- Closes a centrifuge rotor that spins at 15,000 rpm, and is the grip for carrying it: 141 N, both hands.
- Heights from the rotor's rim plane.
- Rim: 45° cone, 172 mm across at the plane and 169.4 mm at -1.3 mm; then a lead-in to a 167.8 mm bore from -3.5 to -8 mm. Seal: 160 x 3 mm O-ring.
- Centre: a knob's 22 mm journal with a 1.5 mm O-ring in a 19.8 mm groove at 6.8 mm. The knob bears on a 32 mm washer whose underside is at 9 mm; a second washer below leaves 4.4 mm between them.
- The knob's 51 mm rim starts at 18.3 mm and must be reachable by fingers.
- Bottle caps come up to -21 mm at 76 mm radius.
- Clamp load up to 2.2 kN.
- The lathes can't profile curved faces.
- Autoclaved at 121 °C; 600 a year.

At this speed the lid loads itself, so it should be light and strong: 7075-T6, turned from a sawn disc and anodised. The underside is a flat and a straight 6° cone, so the lathe finishes it too; radius tools cut the rounded corners.

A lip 9 mm deep and 167.4 mm across enters with 0.4 mm of play, and its 162.8 mm groove squeezes the O-ring 17%. Play alone would let the lid run 0.2 mm off centre, so a 45° cone above the lip does the centring and stops the lid. The bead outside it stays 0.3 mm off the rim, so only the cone lands.

The middle is a dish with a 4 mm wall, sunk 8 mm below the top to give fingers room around the knob. Its bore is reamed to 22.225 mm for the journal and its seal.

For carrying, a 201 mm flange overhangs the neck by 14 mm, with 10.5 mm of finger height above the bead.

The part in build123d (millimetres):

```python
"""Lid."""

from build123d import *

EDGE = 0.5  # broken edges
RIM_Z = 172.5
OPENING_R = 83.9
RIM_SEAT, RIM_LEAD, RIM_LEAD_DEPTH = 1.3, 0.8, 2.2  # a 45 degree cone that centres the lid, over a 20 degree lead-in for its O-ring
BODY_RIM = [(OPENING_R + RIM_LEAD + RIM_SEAT, RIM_Z), (OPENING_R + RIM_LEAD, RIM_Z - RIM_SEAT), (OPENING_R, RIM_Z - RIM_SEAT - RIM_LEAD_DEPTH, 2)]
LID_RING = (162.8, 3, 4, 160)


def groove(r, z, ring):
    """The four corners of a ring's groove at height z in a round face of radius r, upward."""
    bore, _, width = ring[:3]
    return [(r, z - width / 2), (bore / 2, z - width / 2), (bore / 2, z + width / 2), (r, z + width / 2)]


LID_R, LID_TOP, FLANGE_Z = 100.5, 17, 13
BEAD_R, BEAD_Z, NECK_R, NECK_Z = 90, 2.5, 86.5, 8.5
DISH_R, DISH_STEP, DISH_FLAT_R, DISH_Z, LID_WALL = 74.5, 3, 36, 9, 4
LIP_R, LIP_DEPTH, LIP_LAND, LIP_ROOT_R, LIP_ROOT = OPENING_R - 0.2, 9, 4, 76, 4
LID_RING_Z, LID_BORE = -5.6, 22.225  # reamed 7/8 inch
SEAM = 0.3  # the bead stays clear of the rim, and the lid lands on its cone
UNDER_Z = DISH_Z - LID_WALL
LID_FACE = [(DISH_R, LID_TOP, EDGE), (DISH_R - 1, LID_TOP - DISH_STEP, 2), (DISH_FLAT_R, DISH_Z), (LID_BORE / 2 + 0.4, DISH_Z), (LID_BORE / 2, DISH_Z - 0.7)]
LID_UNDERSIDE = [(LIP_R - LIP_LAND, -LIP_DEPTH), (LIP_ROOT_R, LID_TOP - DISH_STEP - LID_WALL - 1, LIP_ROOT), (DISH_FLAT_R, UNDER_Z), (LID_BORE / 2, UNDER_Z)]
LID_LIP = [(LIP_R - EDGE, -LIP_DEPTH), (LIP_R, EDGE - LIP_DEPTH), *groove(LIP_R, LID_RING_Z, LID_RING)]
LID_CONE = [(LIP_R, LIP_R - BODY_RIM[0][0]), (BODY_RIM[0][0] + SEAM, SEAM)]
LID_NECK = [(BEAD_R, SEAM, 0.8), (BEAD_R, BEAD_Z, 3), (NECK_R, NECK_Z, 2), (NECK_R, FLANGE_Z, 2), (LID_R, FLANGE_Z, EDGE)]
LID_EDGE = [(LID_R, LID_TOP, EDGE)]


def section(points):
    with BuildSketch() as sketch:
        Polygon(*[p[:2] for p in points], align=None)
        for r, z, *radius in points:
            if radius:
                fillet(sketch.vertices().sort_by_distance((r, z, 0))[0], radius[0])
    return sketch.sketch


points = LID_LIP + LID_CONE + LID_NECK + LID_EDGE + LID_FACE + LID_UNDERSIDE[::-1]

outline = section(points)
with BuildPart() as part:
    with BuildSketch(Plane.XZ):
        add(outline)
    revolve(axis=Axis.Z)

result = part.part
```
